100,000 hooks a year, two to each chain binder. The hook drops over one link of a lashing chain and must keep the chain from sliding through under load.

Two chains are used. One has 10 mm bar and links about 34 mm wide outside; the other has 13 mm bar and is rated 40.9 kN. The hook takes that rating in line, 82 kN at proof, and must not break below 123 kN.

At its other end it hangs on a closed oval link of 15 mm round bar, 15.5 mm at the weld and 20 mm wide inside, which is bent shut through the hook and must swing freely there. From the point where this link bears to the seat of the chain, allow up to 110 mm.

Drivers handle it in gloves, drop it on concrete and leave it out in salt and rain.

A narrow slot grips the chain: 16 mm passes a 13 mm link edge-on, while the next link, 34 mm wide or more, can't follow and bears on the flanks. The slot widens towards its mouth, so that it finds the link easily.

Bending is worst round the throat, so the bowl is deepest there, 38 mm at the bottom, and up to 22 mm thick at a ridge close to the slot. It thins to a 4.5 mm band at the rim, where the forging is trimmed, and the point tapers off, as it carries less. The throat's skin will still yield locally at proof load; the break load has to be tested.

The eye's hole is 19.5 mm, with 13.5 mm of metal round it: the weld passes, and the eye turns in the 20 mm link. The hole is rounded and flares to both faces, so the link can tilt. Everything draws from one mid-plane, for drop forging in 42CrMo4, which is then hardened and powder coated.

The model, in CadQuery:

```python
"""Grab hook."""

import math

import cadquery as cq

SLOT_W = 16  # takes 3/8 in grade 70 or 1/2 in grade 43 chain
HOOK_EYE, HOOK_EYE_R, HOOK_EYE_WIRE, HOOK_EYE_ROUND = (-31, 50), 16.5, 13.5, 130
SHANK_ROWS = [((-8.7, 52), (-42, 52), 12, 4), ((-SLOT_W / 2, 42), (-42, 42), 15, 4.5), ((-SLOT_W / 2, 32), (-40, 32), 17.5, 5),
              ((-SLOT_W / 2, 21), (-38, 21), 19.5, 5), ((-SLOT_W / 2, 11), (-39.5, 11), 21, 4.5)]
POINT_ROWS = [((SLOT_W / 2, 11), (31, 11), 14.5, 4), ((8.3, 22), (26.5, 22), 12, 4), ((8.7, 31), (22, 31), 9.5, 3.5),
              ((9.5, 37), (18, 37), 7, 2.5), ((11.5, 40), (15, 40), 3, 1)]
BOWL_ROWS = [(180, 41.5, 22), (210, 43, 22), (240, 44.5, 22), (270, 46, 21.5), (300, 44, 20), (330, 38.5, 19), (360, 34, 17)]
BOWL_RIM = 4.5


def polar(radius, angle):
    return radius * math.cos(math.radians(angle)), radius * math.sin(math.radians(angle))


def hook_section(inner, outer, ridge, rim):
    """A bevelled inner edge with a round nose, a ridge beside it, and crowned flanks that fall to the trimmed band round the rim."""
    across = cq.Vector(outer) - cq.Vector(inner)
    w, h = across.Length, ridge / 2
    a, e = min(0.7 * h, 0.4 * w), min(rim / 2, 0.3 * w)
    crown, band, nose = a + 0.45 * (w - a), w - e / 4, 0.45 * h
    return (
        cq.Workplane(cq.Plane(cq.Vector(inner), across, across.cross(cq.Vector(0, 0, 1))))
        .moveTo(a, -h)
        .bezier([(-a / 3, -nose), (-a / 3, nose), (a, h)], includeCurrent=True)
        .bezier([(crown, h), (band, e)], includeCurrent=True)
        .bezier([(w + e / 4, 0), (band, -e)], includeCurrent=True)
        .bezier([(crown, -h), (a, -h)], includeCurrent=True)
        .wire()
        .val()
    )


bowl = [(polar(SLOT_W / 2, angle), polar(radius, angle), ridge, BOWL_RIM) for angle, radius, ridge in BOWL_ROWS]
sections = [hook_section(*row) for row in SHANK_ROWS + bowl + POINT_ROWS]
eye = cq.Plane(origin=(*HOOK_EYE, 0), xDir=(0, 1, 0), normal=(1, 0, 0))

wire_r = HOOK_EYE_WIRE / 2
eye_body = (
    cq.Workplane(eye)
    .moveTo(0, -wire_r)
    .lineTo(HOOK_EYE_R, -wire_r)
    .threePointArc((HOOK_EYE_R + wire_r, 0), (HOOK_EYE_R, wire_r))
    .lineTo(0, wire_r)
    .close()
    .revolve(360, (0, 0, 0), (0, 1, 0))
)

# the eye's hole, rounded and flaring out to both faces
half = math.radians(HOOK_EYE_ROUND / 2)
waist_x, waist_y = HOOK_EYE_R - wire_r * math.cos(half), wire_r * math.sin(half)
top_x, top_y = waist_x + HOOK_EYE_WIRE * math.sin(half), waist_y + HOOK_EYE_WIRE * math.cos(half)
eye_hole = (
    cq.Workplane(eye)
    .moveTo(waist_x, -waist_y)
    .threePointArc((HOOK_EYE_R - wire_r, 0), (waist_x, waist_y))
    .lineTo(top_x, top_y)
    .lineTo(0, top_y)
    .lineTo(0, -top_y)
    .lineTo(top_x, -top_y)
    .close()
    .revolve(360, (0, 0, 0), (0, 1, 0))
)

result = cq.Workplane(obj=cq.Solid.makeLoft(sections)).union(eye_body).cut(eye_hole)
```
